The lid closes a robotic mower's electronics tub against rain and jets (IP66) and carries parts on its outside. From the ground under the rear axle (x left, y to the tail), the tub's opening is x ±143, y −458 to 116, with its rim at z 172 and 18 screws outside the seal; a lift drive inside reaches z 240 near (64, −215). On top it holds the nose at (±62, −446, z 201), an antenna stand on three feet at z 222, on a 28 mm radius round (0, −52), and the tail's covers at z 227.5 on ten screws at x ±107 and ±133 (y 26 and 70) and ±70 (y 14), where a hand may lean with 100 N at x ±228. Over the lift, the key box has four feet at z 246.3 (x −18 and 50, y −234 and −172), which land on the lid when the stop key is struck. Six M16 panel sockets along y −372, a 36 mm sounder, a 32 mm tracker, a 12 mm vent and an antenna lead also need places. Yearly need: 60,000.

A flat lid would have to clear the lift everywhere and would waste height, so I step it: 190 mm high in front for the sockets, 246 over the lift, 212 behind. With a 3 mm wall the inside over the lift is at 243, which leaves 3 mm above the drive; the outside stays 0.3 mm under the key box's feet.

It is moulded in glass-filled polypropylene, which is stiff enough to press evenly on a long seal. The steps and leaning sides stiffen it too.

The nose, the antenna and the tail's covers stand on moulded posts. Their screw holes are blind and end in or above the skin, so none of those screws opens the dry space. The only openings inside the seal are those for the sockets, the vent and the antenna's lead, and each of these takes a part that seals itself. The lid's own screws pass through a flange outside the seal. Shallow round walls centre the sounder, which two screws hold by its ears, and a small tracker. The open pocket alone would let the tracker fall out when the mower is turned over to change blades, so a double-sided foam pad, 25 mm round and 1 mm thick, sticks it to the pocket's floor. The pad's adhesive is one made for polypropylene, since common ones hardly hold on it.

CAD program (FreeCAD, mm):

```python
"""Lid."""

import math
import FreeCAD as App
import Part
from FreeCAD import Vector

SKIN = 2.5  # wall of the outer panels
WALL = 3  # wall of the chassis
DRAFT = 1  # degrees
LARGE = dict(boss=9.5, pilot=3.3, clear=4.6, well=10)  # thread-forming screws
SMALL = dict(boss=6.5, pilot=2.3, clear=3.2, well=7.5)
TRAY_SCREWS = [(70, 14), (-70, 14)]
TAIL_TOP = 230
FENDER_SCREWS = [(x, y) for x in (107, 133) for y in (26, 70)]
TUB, TUB_R, TUB_DRAFT = (-143, 143, -458, 116), 25, 1.5  # inside, at the rim
RIM_Z = 172
FLANGE_WIDTH = 20.5
LID_SCREWS = [(157, y) for y in (-395, -310, -220, -110, -10, 80)] + [(40, -472), (120, -472), (55, 130)]
LID_PROFILE = [(-480, 190), (-335, 190), (-305, 246), (-106, 246), (-88, 212), (140, 212)]  # y, z
GLAND_HOLE = 26
ANTENNA_GLAND = (100, -60)
LID_SOCKETS = {"Lamp socket": (-131, "A, 3 pins, 4 A"), "Key socket": (-107, "A, 12 pins, 1.5 A"), "Sounder socket": (-83, "A, 4 pins, 4 A"),
               "Charge socket": (-44, "T, 4 pins, 12 A"), "Sensor socket": (58, "A, 5 pins, 4 A"), "Camera socket": (104, "X, 8 pins, 0.5 A")}
LID_SOCKET_Y = -372
VENT_AT = (-100, -60)
SOUNDER_AT = (0, -385)
TRACKER_AT = (105, -200)
SOUNDER_EARS, SOUNDER_SEAT, SOCKET_THREAD = [(22.5, 0), (-22.5, 0)], 8, 16
ANTENNA_AT = (0, -52)
PEDESTAL_FOOT = 222
PEDESTAL_LEGS = 28
FRAME_LUGS = [(62, -446), (-62, -446)]
LUG_Z = 201


def slope(degrees):
    return math.tan(math.radians(degrees))


def polar(radius, count, first=0):
    return [(radius * math.cos(math.radians(first + 360 * k / count)), radius * math.sin(math.radians(first + 360 * k / count))) for k in range(count)]


def both(points):
    """The points and their mirror images in x."""
    return [(side * p[0], *p[1:]) for side in (1, -1) for p in points]


def shifted(points, by):
    return [(p[0] + by[0], p[1] + by[1]) for p in points]


def pin(d, z0, z1, at=(0, 0)):
    return Part.makeCylinder(d / 2, abs(z1 - z0), Vector(at[0], at[1], min(z0, z1)))


def boss(d, root, tip, at=(0, 0), draft=DRAFT):
    """A drafted round, d across at its tip."""
    radii = (d / 2 + abs(tip - root) * slope(draft), d / 2)
    return Part.makeCone(*radii[:: 1 if tip > root else -1], abs(tip - root), Vector(at[0], at[1], min(root, tip)))


def pilot(screw, mouth, floor, at):
    """The cored hole of a thread-forming screw."""
    return boss(screw["pilot"] - abs(floor - mouth) * slope(0.5), mouth, floor, at, 0.5)


def pins(d, z0, z1, places):
    return [pin(d, z0, z1, at) for at in places]


def bosses(d, root, tip, places, draft=DRAFT):
    return [boss(d, root, tip, at, draft) for at in places]


def pilots(screw, mouth, floor, places):
    return [pilot(screw, mouth, floor, at) for at in places]


def along_x(points, x0, x1):
    """A prism of a (y, z) outline."""
    corners = [Vector(x0, y, z) for y, z in points]
    return Part.Face(Part.makePolygon(corners + corners[:1])).extrude(Vector(x1 - x0, 0, 0))


def tub_ring(grow, z):
    x0, x1, y0, y1 = TUB
    centres = [(x1 - TUB_R, y0 + TUB_R, 270), (x1 - TUB_R, y1 - TUB_R, 0), (x0 + TUB_R, y1 - TUB_R, 90), (x0 + TUB_R, y0 + TUB_R, 180)]
    arcs = [Part.makeCircle(TUB_R + grow, Vector(x, y, z), Vector(0, 0, 1), start, start + 90) for x, y, start in centres]
    edges = []
    for arc, following in zip(arcs, arcs[1:] + arcs[:1]):
        edges += [arc, Part.makeLine(arc.Vertexes[-1].Point, following.Vertexes[0].Point)]
    return Part.Wire(edges)


def lid_body(wall):
    foot = RIM_Z - bool(wall)
    column = Part.makeLoft([tub_ring(WALL - wall - (z - RIM_Z) * slope(TUB_DRAFT), z) for z in (foot, 260)], True, True)
    lean = (0, 0.6, 0.6, -0.6, -0.6, 0)
    return column.common(along_x([(y + k * wall, z - wall) for (y, z), k in zip(LID_PROFILE, lean)] + [(140, 160), (-480, 160)], -200, 200))


def pedestal_legs():
    return shifted(polar(PEDESTAL_LEGS, 3, -90), ANTENNA_AT)


def lid_socket(name):
    return LID_SOCKETS[name][0], LID_SOCKET_Y


low, high, rear = LID_PROFILE[0][1], LID_PROFILE[2][1], LID_PROFILE[-1][1]
ears, tail_screws = shifted(SOUNDER_EARS, SOUNDER_AT), both(FENDER_SCREWS) + TRAY_SCREWS
flange = Part.Face(tub_ring(FLANGE_WIDTH, RIM_Z)).extrude(Vector(0, 0, WALL))
lid = lid_body(0).fuse(flange).removeSplitter()
lid = lid.cut(lid_body(WALL))
# posts for the nose frame
lid = lid.fuse(bosses(LARGE["boss"], low, LUG_Z, FRAME_LUGS)).removeSplitter()
lid = lid.cut(pilots(LARGE, LUG_Z, low, FRAME_LUGS))
# posts for the tail's covers and the antenna
lid = lid.fuse(bosses(LARGE["boss"], rear, TAIL_TOP - SKIN, tail_screws) + bosses(LARGE["boss"], rear, PEDESTAL_FOOT, pedestal_legs())).removeSplitter()
lid = lid.cut(pilots(LARGE, TAIL_TOP - SKIN, rear, tail_screws) + pilots(LARGE, PEDESTAL_FOOT, rear - 0.8, pedestal_legs()))
# pockets for the sounder and a tracker, which a foam pad sticks to its pocket's floor
lid = lid.fuse([boss(40.5, low, low + SOUNDER_SEAT, SOUNDER_AT), boss(37, high, high + 8, TRACKER_AT),
                *bosses(SMALL["boss"], low, low + SOUNDER_SEAT, ears)]).removeSplitter()
lid = lid.cut([boss(36.5, low + 9, low, SOUNDER_AT), boss(32.5, high + 9, high, TRACKER_AT), *pilots(SMALL, low + SOUNDER_SEAT, low - 0.5, ears)])
# holes for the vent, the antenna's lead, the sockets and the screws
lid = lid.cut([pin(12, rear - 4, rear + 1, VENT_AT), pin(GLAND_HOLE, rear - 4, rear + 1, ANTENNA_GLAND)])
lid = lid.cut(pins(SOCKET_THREAD + 0.3, low - 4, low + 1, map(lid_socket, LID_SOCKETS)))
lid = lid.cut(pins(LARGE["clear"], RIM_Z - 1, RIM_Z + 4, both(LID_SCREWS)))

result = lid.removeSplitter()
Part.show(result)
```
